When a carrier's drop gate is shut, a spring bolt in the gate enters this part, which sits on the basket's upper side rail. Taking the rail's top face as datum, the 8 mm bolt runs 9 mm above it, across the 25 mm wide rail, and enters 15 mm deep from the inner side. The bolt's tip has a 2 mm chamfer. The barrel that guides the bolt is 14 mm in diameter, lies on the gate's top rail, which stands 2 mm higher than the side rail, and ends 4 mm before this part. Cargo leaning on the gate loads each bolt with 430 N, and the gate has some play in its hinges. Mud and rain reach it. Yearly need: 240.

A closed ring holds the bolt all round, so the gate can neither swing nor lift. The simplest ring is a bush drilled and parted from bright bar, in S235 because it is welded to the rail.

The outside diameter follows from the bolt's height: 18 mm puts the bore's centre 9 mm above the rail with no packing. At 22 mm long the bush stays within the rail's width and is longer than the bolt's 15 mm reach.

The bore is 9 mm, 1 mm more than the bolt, for the hinges' play and the weldment's scatter. A 1 mm chamfer leads the bolt in. Less the chamfers of bush and bolt, 12 mm of the reach bear the load, with only 430 / (8 x 12) = 4.5 MPa, so the bore needs no hardening. It is masked when the basket is painted, and greased afterwards, because bare S235 rusts in mud and rain.

The model, in CadQuery:

```python
"""Keeper. Origin: the bore's centre at the end where the bolt enters; z runs along the bolt, and the rail's top face lies 9 mm from this axis."""

import cadquery as cq

GATE_LIFT = 2
LATCH_D = 14
KEEPER_L = 22
KEEPER_BORE = 9
KEEPER_D = LATCH_D + 2 * GATE_LIFT


def sleeve(bore, d, length, chamfer_size=0.5):
    """A plain bush, all edges broken."""
    return (
        cq.Workplane("XY")
        .circle(d / 2)
        .circle(bore / 2)
        .extrude(length)
        .faces("<Z or >Z")
        .edges()
        .chamfer(chamfer_size)
    )


result = sleeve(KEEPER_BORE, KEEPER_D, KEEPER_L, 1)
```
